- Holds a gearmotor on the end of a worm gearbox. The motor must come off with this part while the gearbox stays in place, and the part also retains the worm's end bearing.
- Gearbox: flat end face with a 32 mm bore; four M4 threads at ±14 mm from the axis. The bearing's outer ring lies 9 mm inside that face; its inner ring must not be touched.
- The worm ends flush with the bearing. The motor's cross pin must sit 2.5 mm inside that end.
- Motor: 32 mm diameter, 14 mm pilot, four M3 on an 11 mm radius, cross pin 3 mm thick and 14 mm long, 16.5 mm from its mounting face.
- Thrust from the worm: 4.6 kN at worst. Motor torque: 7.6 Nm.
- Inside a closed hull. 80 a year.

The cross pin fixes the thickness: 16.5 − 2.5 − 9 leaves a 5 mm wall between motor and gearbox. From it a 31.95 mm spigot reaches 9 mm into the bore and bears on the outer ring. Shims, which aren't drawn, take up the tolerances between plate and ring and set the play of the worm's bearings. The spigot is bored to 28 mm, which keeps it off the inner ring and just clears the heads of the motor's M3 screws.

The motor goes in with its cross pin in place. The 14 mm pin has to pass the 14 mm pilot bore, and even with 0.4 mm chamfers its corners stand 7.09 mm from the axis, 0.09 mm too far for a plain bore. Two notches, 4 mm wide and 16 mm across from end to end, let it through. The motor is then turned until its screw holes line up, and its pilot centres on the rest of the bore.

The plate is 38 mm square, so the four M4 screws stand in the corners beyond the motor. Their heads miss its body by 0.3 mm, so they can be undone with the motor still attached. Each takes 4.6 / 4 = 1.15 kN of thrust, well within a stainless M4.

I mill it from 6061-T6. Pilot bore and spigot are cut in one clamping, since they line up motor and worm. It stays uncoated, as it lives in a dry hull.

The part in CadQuery (millimetres):

```python
"""Motor flange. The flipper motor comes off with it, while the gearbox stays in the hull. Its spigot bears on the outer ring.

z = 0 is the motor's mounting face; the gearbox's end face lies at z = 5, and the spigot points along +Z."""

import cadquery as cq

FLIPPER_SET = dict(bore=32, cap_screw=14, pin=3, pilot=14, screw=3, screw_r=11, wall=5, cap=19, recess=9)
CLEAR = {2: 2.4, 2.5: 2.9, 3: 3.4, 4: 4.5, 5: 5.5, 6: 6.6, 8: 9}

size = FLIPPER_SET

# notches that let the motor's cross pin through the pilot bore
notches = (
    cq.Workplane("XY")
    .box(16, size["pin"] + 1, size["wall"], centered=(True, True, False))
    .edges("|Z")
    .fillet(1.5)
)

flange = (
    cq.Workplane("XY")
    .box(2 * size["cap"], 2 * size["cap"], size["wall"], centered=(True, True, False))
    .edges("|Z")
    .fillet(5)
    .faces(">Z")
    .workplane(origin=(0, 0, 0))
    .circle((size["bore"] - 0.05) / 2)
    .extrude(size["recess"])
    .faces(">Z")
    .workplane(origin=(0, 0, 0))
    .cboreHole(size["pilot"], size["bore"] - 4, size["recess"])
    .cut(notches)
    .faces("<Z")
    .workplane(origin=(0, 0, 0))
    .polarArray(size["screw_r"], 45, 360, 4)
    .hole(CLEAR[size["screw"]])
    .faces("<Z")
    .workplane(origin=(0, 0, 0))
    .rarray(2 * size["cap_screw"], 2 * size["cap_screw"], 2, 2)
    .hole(CLEAR[4])
)

result = flange
```
